The right wheel of a robot vacuum hangs on a swing arm. This cover closes the wheel well and holds the arm's pivot down. Datum: x outward from the robot's middle, y rearward from the raised axle, z from the floor, mm.

- The well's wall ends at z 32.5. Inside: x 84.4 to 126, y −40.5 to 35.5, plus x 84.4 to 106.5 forward to y −72.
- Pivot at y −55.4, z 32.5: journals of 28.6 (inner wall) and 9 (outer wall). The well has the lower half-bores.
- Wheel 65 across. Raised, the arm must stop with its top at z 53.5, above the axle; wheel load 13 N.
- Extension spring, 7 across, 9.7 N, at x 101.3, z 58.5; its rear hook bears at y 28 and must be reachable after fitting.
- Microswitch: two 2 mm holes at x 91.2 ± 3.25, y −33.5, upper face at z 61.2.
- 2.9 mm screws: (77.4, −28), (115, −47.6), (133, 8).
- Ceiling: z 70.
- 100,000 a year.

A hood of 2 mm ABS follows the well's outline and rises to z 68; inside it leaves 1 mm over the raised wheel. Injection moulding puts pivot, stop, spring anchor and switch seat into one piece.

The upper half-bores lie in the hood's lower edge with 0.4 mm of play, so the arm is laid in from above and three screws trap it.

The stop is a rib under the roof, directly over the axle. There the wheel load meets it directly; nearer the pivot the force would grow.

The spring hooks round a 3 × 3 mm bar between two cheeks about 8 mm apart. Bending is 9.7 × 8 / 4 / 4.5 = 4.3 MPa. A slot in the roof lets the spring be hooked after the box is screwed down. The mould also reaches the bar's upper side through it, so no slide is needed. That steel leaves upward, so cheeks and slot widen upward there: 7.8 mm at the bar's top, 8 mm at the slot's mouth. Drafted like the rest of the inside, the gap would narrow upward by 0.13 mm from the bar's top to the roof and trap the steel by 0.06 mm a side. Below the bar's top and behind the slot the cheeks do keep that draft, for the core leaves downward. The slot's raised edge ends 0.2 mm under the ceiling.

Two pegs locate the switch; they are loose in its holes, so glue holds it.

The part in build123d (millimetres):

```python
"""Right wheel box. Drawn with the brief's x, then mirrored: the finished part lies at negative x."""

import math
from build123d import *

WALL = 2
DRAFT = 0.6
COVE, RIB_COVE = WALL / 2, WALL / 4  # fillets inside a wall's corner, and at the foot of a rib or boss
SMALL, LARGE = 2.2, 2.9  # thread-forming screws
CLEAR = {SMALL: 2.6, LARGE: 3.3}
DECK = 72
CEILING = DECK - WALL
WHEEL_D = 65
AXLE_Z = WHEEL_D / 2
PINION = 12
WHEEL_STAGES = ((0.5, 48), (0.6, 48), (0.8, 44))  # module, teeth of the driven gear
STAGE_X = [sum(m * (PINION + z) / 2 for m, z in WHEEL_STAGES[:k]) for k in range(4)]
ARM = STAGE_X[3]
ARM_TAIL_R = 21
ARM_DROP = 27
COLLAR_R, STUB_R = 14.3, 4.5
LEVER = 26
FINGER = (1.2, 29.6)
FINGER_D = 3.2
SPRING_X = 101.3
SPRING_D = 7
SPRING_BAR = (25, 28)  # the bar in the wheel box that the spring hooks round
WELL = ((84.4, -72, 2), (106.5, -72, 2), (106.5, -40.5, 3.5), (126, -40.5, 2), (126, 35.5, 2), (84.4, 35.5, 2))
BOX_TOP = 68
BOX_SCREWS = ((77.4, -28), (115, -47.6), (133, 8))
SWITCH_LEVER, SWITCH_PEG = 0.8, 1.9  # a pressed lever stands 1 mm past its switching point and 0.5 short of its case
DROPPED = Vector(FINGER).rotate(Axis.Z, -ARM_DROP)
DROP_SWITCH = (91.2, DROPPED.X - ARM + FINGER_D / 2 + SWITCH_LEVER, AXLE_Z + DROPPED.Y)  # switches in the last 2 mm of the wheel's drop
CUT = Mode.SUBTRACT
SIDEWAYS = Plane.YZ  # sketch y, z; heights run toward +x


def tan(angle):
    return math.tan(math.radians(angle))


def polar(r, angle, about=(0, 0)):
    return about[0] + r * math.cos(math.radians(angle)), about[1] + r * math.sin(math.radians(angle))


def rect(x0, x1, y0, y1, r=0):
    with BuildSketch(mode=Mode.PRIVATE) as sketch:
        with Locations(((x0 + x1) / 2, (y0 + y1) / 2)):
            RectangleRounded(abs(x1 - x0), abs(y1 - y0), r) if r else Rectangle(abs(x1 - x0), abs(y1 - y0))
    return sketch.face()


def polygon(points, r=0):
    """Corners (x, y), rounded by r, or (x, y, radius)."""
    face = Face(Wire.make_polygon([p[:2] for p in points]))
    for p in points:
        if radius := (p[2] if len(p) > 2 else r):
            face = face.fillet_2d(radius, [face.vertices().sort_by_distance(p[:2])[0]])
    return face if face.normal_at().Z > 0 else -face


def hull(*circles):
    """A band drawn round circles (x, y, r), given anticlockwise."""
    pairs = list(zip(circles, circles[1:] + circles[:1]))
    normals = [math.degrees(math.atan2(b[1] - a[1], b[0] - a[0]) - math.acos((a[2] - b[2]) / math.dist(a[:2], b[:2]))) for a, b in pairs]
    edges = []
    for (a, b), before, after in zip(pairs, normals[-1:] + normals, normals):
        edges.append(Edge.make_three_point_arc(*(polar(a[2], before + (after - before) % 360 * k / 2, a) for k in range(3))))
        edges.append(Edge.make_line(polar(a[2], after, a), polar(b[2], after, b)))
    return Face(Wire(edges))


def grown(face, by):
    return Face(face.outer_wire().offset_2d(by, kind=Kind.INTERSECTION)) if by else face


def drafted(face, z0, z1, draft=DRAFT, on=Plane.XY):
    """The sketch at height z0, drawn to z1 and narrowing on the way."""
    if not draft:
        return on * Solid.extrude(Pos(0, 0, z0) * face, (0, 0, z1 - z0))
    end = grown(face, -abs(z1 - z0) * tan(draft))
    return on * Solid.make_loft([Pos(0, 0, z0) * face.outer_wire(), Pos(0, 0, z1) * end.outer_wire()], ruled=True)


def at_height(shape, z):
    return shape.edges().filter_by_position(Axis.Z, z - 0.001, z + 0.001)


def rounded(face, z0, z1, r, draft=DRAFT):
    """The drafted sketch, with its edge at z1 rounded."""
    body = drafted(face, z0, z1, draft)
    return body.fillet(r, at_height(body, z1))


def footed(face, z0, z1, r=COVE, draft=DRAFT):
    """The drafted sketch, with a fillet round its foot on the wall at z0."""
    body = drafted(face, z0, z1, draft)
    sole = drafted(grown(face, r + 0.1), z0, z0 - math.copysign(0.2, z1 - z0), 0)
    whole = (body + sole).solid()
    return whole.fillet(r, [edge for edge in at_height(whole, z0) if body.distance_to(edge @ 0.5) < r / 2])


def turned(profile, at=(0, 0), start=0, arc=360):
    """A section of (r, z) or (r, z, corner radius), revolved about an upright axis."""
    return Pos(*at[:2]) * Rot(0, 0, start) * Solid.revolve(Plane.XZ * polygon(profile), arc, Axis.Z)


def peg(d, z0, z1, at=(0, 0), draft=DRAFT, on=Plane.XY):
    return on * turned([(0, z0), (d / 2, z0), (d / 2 - abs(z1 - z0) * tan(draft), z1), (0, z1)], at)


def pad(face, z0, z1, draft=DRAFT, on=Plane.XY):
    add(drafted(face, z0, z1, draft, on))


def pocket(face, z0, z1, draft=DRAFT, on=Plane.XY):
    add(drafted(face, z0, z1, draft, on), mode=CUT)


def posts(points, d, z0, z1, draft=DRAFT, on=Plane.XY):
    add([peg(d, z0, z1, p, draft, on) for p in points])


def holes(points, d, z0, z1, draft=0, on=Plane.XY):
    add([peg(d, z0, z1, p, draft, on) for p in points], mode=CUT)


def dowels(points, root, seat, high=1.6):
    """Posts from root to a seat, each with a peg that locates what lies on it."""
    posts(points, 3.6, root, seat)
    posts(points, SWITCH_PEG, seat, seat + math.copysign(high, seat - root), 0)


def switch_pegs(x, y, facing=1):
    """The two holes of a microswitch whose top lies at y and faces +y, or -y."""
    return [(x + 3.25, y - 5 * facing), (x - 3.25, y - 5 * facing)]


def well(side):
    return polygon([(side * x, y, r) for x, y, r in WELL])


def saddles(side):
    """The two bores that a wheel arm swings in."""
    return [peg(2 * r + 0.4, side * x0, side * x1, (-ARM, AXLE_Z), 0, SIDEWAYS) for r, x0, x1 in ((COLLAR_R, 80, 86), (STUB_R, 105, 110))]


def spring_slot(spare=0):
    half = SPRING_D / 2 + 0.4 + spare
    return rect(SPRING_X - half, SPRING_X + half, -ARM - 4 - spare, SPRING_BAR[1] + 4 + spare, 1 + spare)


def box_hood():
    return rounded(grown(well(1), WALL), AXLE_Z, BOX_TOP, WALL + COVE)


def make_left_wheel_box():
    roof, bar = BOX_TOP - WALL, AXLE_Z + LEVER
    with BuildPart() as box:
        add(box_hood())
        for (x, y), (u, v) in zip(BOX_SCREWS, ((1, 0), (0, 1), (-1, 0))):
            pad(hull((x, y, 4), (x + 6 * u, y + 6 * v, 4.5)), AXLE_Z, AXLE_Z + WALL, 0)
        add(rounded(well(1), AXLE_Z, roof, COVE), mode=CUT)
        add(saddles(1), mode=CUT)
        add(footed(rect(WELL[0][0] - 0.2, SPRING_X - 5.5, -1, 1, 0.5), roof, AXLE_Z + ARM_TAIL_R - 0.08, RIB_COVE))  # stop of the raised arm
        x, y, z = DROP_SWITCH
        dowels(switch_pegs(x, y, -1), roof, z + 2.9, 5.3)
        holes([(x, y + 15)], 4, roof, BOX_TOP)
        # the spring is hooked through this slot once the box is screwed down; the top shell closes it
        pad(spring_slot(1.2), BOX_TOP - 1, CEILING - 0.2, 0)
        for side in (1, -1):
            pad(rect(SPRING_X + side * (SPRING_D / 2 + 0.3), SPRING_X + side * (SPRING_D / 2 + 2.2), SPRING_BAR[0] - 3, WELL[-1][1] + 0.4), roof, bar - 2)
        pocket(spring_slot(0.1), CEILING, bar + 1.5)  # slot and cheeks widen upward, to free the steel that forms the bar's upper side
        pad(rect(SPRING_X - 4.5, SPRING_X + 4.5, *SPRING_BAR), bar + 1.5, bar - 1.5, 0)
        holes(BOX_SCREWS, CLEAR[LARGE], AXLE_Z, AXLE_Z + WALL)
    return box.part


with BuildPart() as box:
    add(mirror(make_left_wheel_box(), Plane.YZ, mode=Mode.PRIVATE))

result = box.part
```
